- Sits under the head of a frame screw on a quadcopter's belly, and protects both the laminate plate and the screw's head.
- Screw: M3 button head, 5.7 mm across and 1.65 mm high, clamping with about 1,000 N.
- Plate: flat phenolic laminate with a 3.2 mm hole.
- The next screw of the same kind is 11.3 mm away, centre to centre, and needs this part too.
- The ground is 5 mm below the plate when the craft stands. It often slides over gravel.
- Eight on each craft, so 3,200 a year.

Laminate creeps under a small head, and the screw loses clamp. The bare head bears on about 17 mm², which is 57 MPa at 1,000 N. That won't crush the laminate, which stands roughly 200 MPa or more flatwise, but a lower pressure keeps the screw tight for longer. At 9 mm diameter the washer bears on 56 mm² and brings that down to 18 MPa, with 2.3 mm still free to the next washer.

It is a round part needed by the thousand, so it is turned from 6061 bar and parted off, then anodised.

The head sits in a cup 6.2 mm across, on a 1 mm floor. The wall rises 2.4 mm from the plate and shields the head's rim from stones; only the crown stands 0.25 mm proud. That leaves about 2.3 mm to the ground. A 0.6 mm bevel lets the edge slide over gravel.

Six shallow notches are milled into the rim.

CAD program (build123d, mm):

```python
"""Cup washer, drawn upside down: z = 0 is the face against the plate, and +z points to the ground."""

from build123d import *

M3_CLEAR = 3.2
WASHER_D, WASHER_H, WASHER_CUP, WASHER_SEAT, WASHER_BEVEL = 9, 2.4, 6.2, 1, 0.6
NOTCHES, NOTCH_D, NOTCH_AT, NOTCH_DEEP = 6, 2.5, 5, 0.8
HIGH = (Align.CENTER, Align.CENTER, Align.MAX)


def shape(points, radius=0):
    """A face through the points, with its corners rounded."""
    area = sum(a[0] * b[1] - a[1] * b[0] for a, b in zip(points, points[1:] + points[:1]))
    with BuildSketch(mode=Mode.PRIVATE) as sketch:
        Polygon(*(points if area > 0 else points[::-1]), align=None)
        if radius:
            fillet(sketch.vertices(), radius)
    return sketch.sketch


def turned(profile):
    """A body of revolution about z, from (radius, z) points."""
    with BuildPart(mode=Mode.PRIVATE) as body:
        with BuildSketch(Plane.XZ):
            add(shape(profile))
        revolve(axis=Axis.Z)
    return body.part


r = WASHER_D / 2
with BuildPart() as washer:
    add(turned([(M3_CLEAR / 2, 0), (r, 0), (r, WASHER_H - WASHER_BEVEL), (r - WASHER_BEVEL, WASHER_H), (WASHER_CUP / 2, WASHER_H), (WASHER_CUP / 2, WASHER_SEAT), (M3_CLEAR / 2, WASHER_SEAT)]))
    with Locations((0, 0, WASHER_H)), PolarLocations(NOTCH_AT, NOTCHES):
        Cylinder(NOTCH_D / 2, NOTCH_DEEP, align=HIGH, mode=Mode.SUBTRACT)

result = washer.part
```
